A plug's cable seal handles jackets of 16 to 22 mm, and this removable piece adapts it to 11 to 16 mm at IP67. From the seal's front shoulder, the seal's bore narrows from 26 to 22.4 mm, has a 19.6 mm lip from 24.2 to 25.6 mm and ends at 26.2 mm; from 26.7 to 29.9 mm a ring of plastic teeth, 22.2 mm across when open, closes to about 14 mm at most and must still grip the thinnest cable through this piece. An electrician removes it by hand for thicker cable. We need 100,000 a year, one with each plug.

The teeth stop at about 14 mm, so an 11 mm cable would slip through them. The insert therefore carries a 22 mm collar under the teeth, with 4.2 mm of rubber between them and its 13.6 mm bore. The teeth need to close only about 1.4 mm per side before the thinnest jacket is touched.

The same collar is wider than the seal's 19.6 mm lip, so the insert snaps in behind it and stays put without a fastener. The outside follows the seal's bore for the rest of its length.

Inside, the bore is 17.4 mm or wider ahead of the lip's taper, so a 16 mm cable slides freely up to there.

EPDM is compression moulded with the parting at the end faces, which keeps flash off the lip. It is soft enough to strip off the core.

The model, in CadQuery:

```python
"""Seal insert. Z runs rearward along the plug; the seal's front shoulder is at SEAT_Z, not at zero."""

from math import radians, tan
import cadquery as cq

WALL = 2.5
NUT_END_Z = 156.7
ENTRY_R = 11.5
NUT_CONE_ANGLE = 35
SEAT_Z = 120
CABLE_R, SEAL_R, SEAL_LIP_R, INSERT_LIP_R, INSERT_BORE_R = 11, 14.4, 9.8, 6.8, 9
FINGER_T = 1.5
TOOTH_T = 1.8
NUT_FLOOR_Z, NUT_SLOPE = NUT_END_Z - WALL, tan(radians(NUT_CONE_ANGLE))
FINGER_R = SEAL_R + FINGER_T
FINGER_TIP_Z = NUT_FLOOR_Z - (FINGER_R - 0.4 - ENTRY_R) / NUT_SLOPE
TOOTH_Z = FINGER_TIP_Z - TOOTH_T
SEAL_END_Z, INSERT_END_Z = TOOTH_Z - 0.5, FINGER_TIP_Z + 0.5

# 50 Shore A, for cable of 11 to 16 mm, and left out for thicker cable. It snaps into the cable seal, and its collar packs out the teeth
result = (
    cq.Workplane("XZ")
    .moveTo(CABLE_R + 2, SEAT_Z)
    .lineTo(CABLE_R + 0.5, SEAT_Z + 2)
    .lineTo(CABLE_R + 0.2, SEAL_END_Z - 4.5)
    .lineTo(SEAL_LIP_R, SEAL_END_Z - 2)
    .lineTo(SEAL_LIP_R, SEAL_END_Z - 0.6)
    .lineTo(SEAL_LIP_R + 0.6, SEAL_END_Z)
    .lineTo(CABLE_R, SEAL_END_Z + 0.6)
    .lineTo(CABLE_R, INSERT_END_Z - 0.5)
    .tangentArcPoint((-0.5, 0.5))
    .lineTo(INSERT_LIP_R + 1, INSERT_END_Z)
    .lineTo(INSERT_LIP_R, INSERT_END_Z - 1)
    .lineTo(INSERT_LIP_R, SEAL_END_Z - 2)
    .lineTo(INSERT_BORE_R - 0.3, SEAL_END_Z - 5.5)
    .lineTo(INSERT_BORE_R, SEAT_Z + 1.5)
    .lineTo(INSERT_BORE_R + 1, SEAT_Z)
    .close()
    .revolve(360, (0, 0), (0, 1))
)
```
